- Holds a pair of scissor-lift links parallel, so that the beam above them can't lean when a pallet nudges it sideways.
- The links are 10 mm thick, with inner faces 64 mm apart. Each has a 9 mm hole, 200 mm from its middle pin, on the line where the spacer sits.
- The links themselves carry the lifted weight; the spacer sees only their tendency to skew.
- A second pair of links folds down between them. At the lowest position its parts come to about 30 mm from the spacer's axis.
- Must come apart for a change of bushes.
- Indoors, 0 to 45 °C, with vibration from driving.
- 480 a year.

What keeps two links parallel is a pair of square end faces at the right distance. A round bar faced on the lathe gives exactly that, and bright 6061 bar needs no work on its outside.

The spacer is 64 mm long and 18 mm in diameter. Each end therefore offers a flat ring round the link's 9 mm hole, wide enough to resist skewing once it is clamped. The radius of 9 mm leaves about 20 mm to the folding links.

Both ends are tapped M8, 13 mm deep. A 20 mm screw through the 10 mm link gets 10 mm of thread, more than its diameter, which suits aluminium. The tap drill goes a little under 4 mm further, and solid bar remains between the two holes. Edges are chamfered by 0.5 mm. The bar is powder-coated like the links, but its threads and end faces are masked, and so are the links where they are clamped: paint would clog the threads, and under a clamped face it creeps until vibration loosens the screw.

The part in build123d (millimetres):

```python
"""Outer spacer."""

from build123d import *

ENDS = (-1, 1)  # the bar's two ends, along z
PITCH = {3: 0.5, 4: 0.7, 5: 0.8, 6: 1, 8: 1.25, 10: 1.5, 16: 2}
OUTER_LINK_X = 32
SPACER_THREAD = 13
Z = Vector(0, 0, 1)
CUT = Mode.SUBTRACT


def at(point, z_dir=Z, x_dir=None):
    return Plane(point, x_dir=x_dir, z_dir=z_dir).location


def outline(points, mode=Mode.ADD):
    turn = sum(a[0] * b[1] - a[1] * b[0] for a, b in zip(points, [*points[1:], points[0]]))
    Polygon(*(points if turn > 0 else points[::-1]), align=None, mode=mode)


def turned(profile):
    with BuildPart() as piece:
        with BuildSketch(Plane.XZ):
            outline(profile)
        revolve(axis=Axis.Z)
    return piece.part


def tapped(point, way, d, depth):
    """A blind thread; the tap drill goes three pitches further."""
    core, floor = round(d - PITCH[d] + 0.01, 1) / 2, depth + 3 * PITCH[d]
    hole = turned([(0, 0), (d / 2, 0), (d / 2, depth), (core, depth), (core, floor), (0, floor + 0.6 * core)])
    add(at(point, way) * hole, mode=CUT)


def spacer_profile(half):
    return [(0, -half), (8.5, -half), (9, 0.5 - half), (9, half - 0.5), (8.5, half), (0, half)]


half = OUTER_LINK_X

with BuildPart() as spacer:
    add(turned(spacer_profile(half)))
    for e in ENDS:
        tapped((0, 0, e * half), -e * Z, 8, SPACER_THREAD)

result = spacer.part
```
